- Inside a sand-filled fuse barrel, this part joins two silver ribbons to the copper end ferrule and centres the ceramic core they are wound on.
- Datum: barrel axis, on the ferrule's inner flange. The flange is flat from 48 to 57.8 mm diameter.
- Core: stands 1 mm above the datum, glued to this part, with a 28 mm hub and an 18 mm bore. Six fins, one every 60°, are tapered at the end.
- Ribbons: 4.9 mm high, on a 21 mm radius, ending opposite each other between fins, centred 26.8 mm up. They are joined to it from outside.
- An indicator cup may pass through the middle: 14.84 mm, with a 16 mm shoulder on top.
- Sand is poured and rammed past this part through the 48 mm opening.
- 40 A, 20 A a ribbon. 2,000 a year.

Sand has to fall past this plate, so a full disc is out. What remains is a spider: a 28 mm hub under the core, two arms to the ferrule and two tabs for the ribbons. It leaves about 865 mm² of the 48 mm opening free.

The arms are 10 mm wide and end on a 57 mm circle, so each has 4.5 mm on the flange for spot welds. The tabs stand between the fins, 7 mm wide and 31 mm high. Their outer faces lie on the 21 mm radius, so a ribbon comes off its winding flat against the copper.

It is laser-cut from 1 mm copper ETP and bent twice, with a 1 mm inside radius. At 20 A, a tab's 7 mm² carries 2.9 A/mm² and an arm's 10 mm² carries 2. Thin copper also lets the arms give a little as parts warm up.

The 15 mm centre hole locates the indicator cup and stops its shoulder.

Wings on the tabs, from 4 to 12 mm up, centre the core. They are 16.8 mm across and leave 0.2 mm to the 5 mm thick fin on either side, so the core can stray 0.52 mm at most, if it also turns a little. Between plain 7 mm tabs it could slide 1.4 mm or more on the flat hub before a fin touched. The wings stop short of the ribbon, and of the indicator's wire, which ends on a tab of the upper plate 13 mm up. The core still has to be held upright on the hub until its glue sets.

CAD program (build123d, mm):

```python
"""End plate."""

from build123d import *

DISC_D, DISC_T, ARM_W, TAB_W, TAB_H, TAB_R = 57, 1, 10, 7, 31, 1
CORE_HUB = 28
WIND_R = 21
RIBBONS = 2
CUP_SEAT = 15
WING_W, WING_FROM, WING_TO = 16.8, 4, 12  # the tabs' wings centre the core by its fins


def band(path, thickness):
    """The section of a strip of even thickness about its middle line."""
    with BuildSketch() as section:
        for side in (Side.LEFT, Side.RIGHT):
            make_face(path.offset_2d(thickness / 2, side=side).edges())
    return section.sketch


def end_spider():
    """A hub with two arms for the ferrule and two for the tabs; the sand falls between them."""
    with BuildSketch() as spider:
        Circle(CORE_HUB / 2)
        Rectangle(ARM_W, DISC_D + 1)
        Circle(DISC_D / 2, mode=Mode.INTERSECT)
        with PolarLocations(0, RIBBONS):
            Rectangle(WIND_R - DISC_T - TAB_R, TAB_W, align=(Align.MIN, Align.MAX))
        Circle(CUP_SEAT / 2, mode=Mode.SUBTRACT)
    return spider.sketch


with BuildPart() as plate:
    extrude(end_spider(), DISC_T)
    with BuildLine(mode=Mode.PRIVATE) as tab:
        FilletPolyline((CORE_HUB / 2, DISC_T / 2), (WIND_R - DISC_T / 2, DISC_T / 2),
                       (WIND_R - DISC_T / 2, TAB_H), radius=TAB_R + DISC_T / 2)
    with BuildSketch(*[Rot(Z=360 * k / RIBBONS) * Location(Plane.XZ) for k in range(RIBBONS)]):
        add(band(tab.wire(), DISC_T))
    extrude(amount=TAB_W)
    with Locations((0, 0, WING_FROM)), PolarLocations(WIND_R - DISC_T, RIBBONS):  # wings
        Box(DISC_T, WING_W, WING_TO - WING_FROM, align=(Align.MIN, Align.CENTER, Align.MIN))

result = plate.part
```
